This pinion drives the output wheel of a servo and is the most heavily loaded of the small gears: 0.52 N m at stall, about 162 N at the teeth.

It turns at up to 128 rpm, greased, on a fixed hardened pin of 1.5. Its lower end (z 0) rests on another gear; a fixed thrust face lies at z 6.1. Keep about 0.15 free there.

The output wheel has 41 teeth, module 0.4, 20 degrees, shift −0.15, at 11.4 centres, and spans z −0.35 to 3.65. A hardened wheel, 15.1 across and 1.7 thick with a ground 6.2 hole, must be fixed to the pinion with its underside at z 4.05, and takes the full torque. Holes under 3 mm can't be ground here. Quantity: 200,000 a year.

Centres of 11.4 leave 57 − 41 = 16 teeth, shifted +0.15, which also avoids undercut. On 3.65 of shared face, 162 N gives roughly 340 MPa at the root, and these teeth meet far more often than the wheel's. Hence 16MnCr5, turned, hobbed and case-hardened.

The teeth are 4.05 long, up to the wheel's underside. Above that the same teeth are turned down to a stub, ground to 6.23 after hardening. This is 0.03 over the wheel's hole, so the press fit carries the torque without a key. The stub is 1.9 long, so it stands 0.2 above the wheel and its end takes the thrust, with 0.15 free.

The bore is 1.53 for a running fit on the pin. It is too small to grind, so it is sized before hardening. Both ends are countersunk to 1.85.

The model, in CadQuery:

```python
"""Third pinion."""

import math
import cadquery as cq

MESH_4 = (0.4, 16, 41, 0.15)  # gear 3 to output
PRESSURE_ANGLE, BACKLASH = 20, 0.02  # backlash: taken off each tooth


def pinion_of(mesh):
    return mesh[0], mesh[1], mesh[3]


def tip_d(module, teeth, shift):
    return module * (teeth + 2 + 2 * shift)


def root_d(module, teeth, shift):
    return module * (teeth - 2.5 + 2 * shift)


PIN_MOUTH_D = 1.85
PIN_BORE = 1.53
SPIGOT_PRESS = 0.03
PINION_3_L, WHEEL_3_T, PINION_3_PROUD = 4.05, 1.7, 0.2
SPIGOT_3_D = 6.2
SPIGOT_CHAMFER = 0.16
SPIGOT_3_L = WHEEL_3_T + PINION_3_PROUD


def turned(*points):
    """A solid of revolution about z from its half section, given as (diameter, z)."""
    return (
        cq.Workplane("XZ")
        .polyline([(d / 2, z) for d, z in points])
        .close()
        .revolve(360, (0, 0, 0), (0, 1, 0))
    )


def teeth_outline(module, teeth, shift, tip=None, angle=PRESSURE_ANGLE, thinner=BACKLASH):
    """Involute spur teeth, one of them centred on +x; tip: the diameter of a blank that is turned smaller."""
    pressure = math.radians(angle)
    pitch_r, root_r = module * teeth / 2, root_d(module, teeth, shift) / 2
    base_r, tip_r = pitch_r * math.cos(pressure), (tip or tip_d(module, teeth, shift)) / 2
    thickness = module * (math.pi / 2 + 2 * shift * math.tan(pressure)) - thinner

    def half_angle(r):
        roll = math.acos(min(base_r / r, 1))
        return thickness / (2 * pitch_r) + math.tan(pressure) - pressure - math.tan(roll) + roll

    def point(r, turn):
        return r * math.cos(turn), r * math.sin(turn)

    foot_r, step = max(base_r, root_r), 2 * math.pi / teeth
    middle_r = (foot_r + tip_r) / 2
    foot, middle, crest = half_angle(foot_r), half_angle(middle_r), half_angle(tip_r)

    outline = cq.Workplane("XY").moveTo(*point(root_r, -foot))
    for k in range(teeth):
        turn = k * step
        if foot_r > root_r:
            outline = outline.lineTo(*point(foot_r, turn - foot))
        outline = (
            outline.threePointArc(point(middle_r, turn - middle), point(tip_r, turn - crest))
            .threePointArc(point(tip_r, turn), point(tip_r, turn + crest))
            .threePointArc(point(middle_r, turn + middle), point(foot_r, turn + foot))
        )
        if foot_r > root_r:
            outline = outline.lineTo(*point(root_r, turn + foot))
        outline = outline.threePointArc(
            point(root_r, turn + step / 2), point(root_r, turn + step - foot)
        )
    return outline.close()


def edge_break(d, z, size, way=1):
    """What a chamfer takes off the rim of diameter d at the upper (way 1) or lower (-1) end z."""
    return turned((d - 2 * size, z), (d + 2 * size, z - 2 * way * size), (d + 2 * size, z))


def countersink(mouth_d, z, way=1):
    """A cone of 90 degrees sunk into the upper (way 1) or lower (-1) end z."""
    return turned((0, z), (mouth_d, z), (0, z - way * mouth_d / 2))


pinion = pinion_of(MESH_4)
length = PINION_3_L
spigot_d = SPIGOT_3_D + SPIGOT_PRESS
spigot_l = SPIGOT_3_L
top = length + spigot_l

spigot = teeth_outline(*pinion, tip=spigot_d).extrude(spigot_l).translate((0, 0, length))

result = (
    teeth_outline(*pinion)
    .extrude(length)
    .union(spigot)
    .cut(edge_break(spigot_d, top, SPIGOT_CHAMFER))
    .cut(cq.Workplane("XY").circle(PIN_BORE / 2).extrude(top))
    .cut(countersink(PIN_MOUTH_D, top))
    .cut(countersink(PIN_MOUTH_D, 0, -1))
)
```
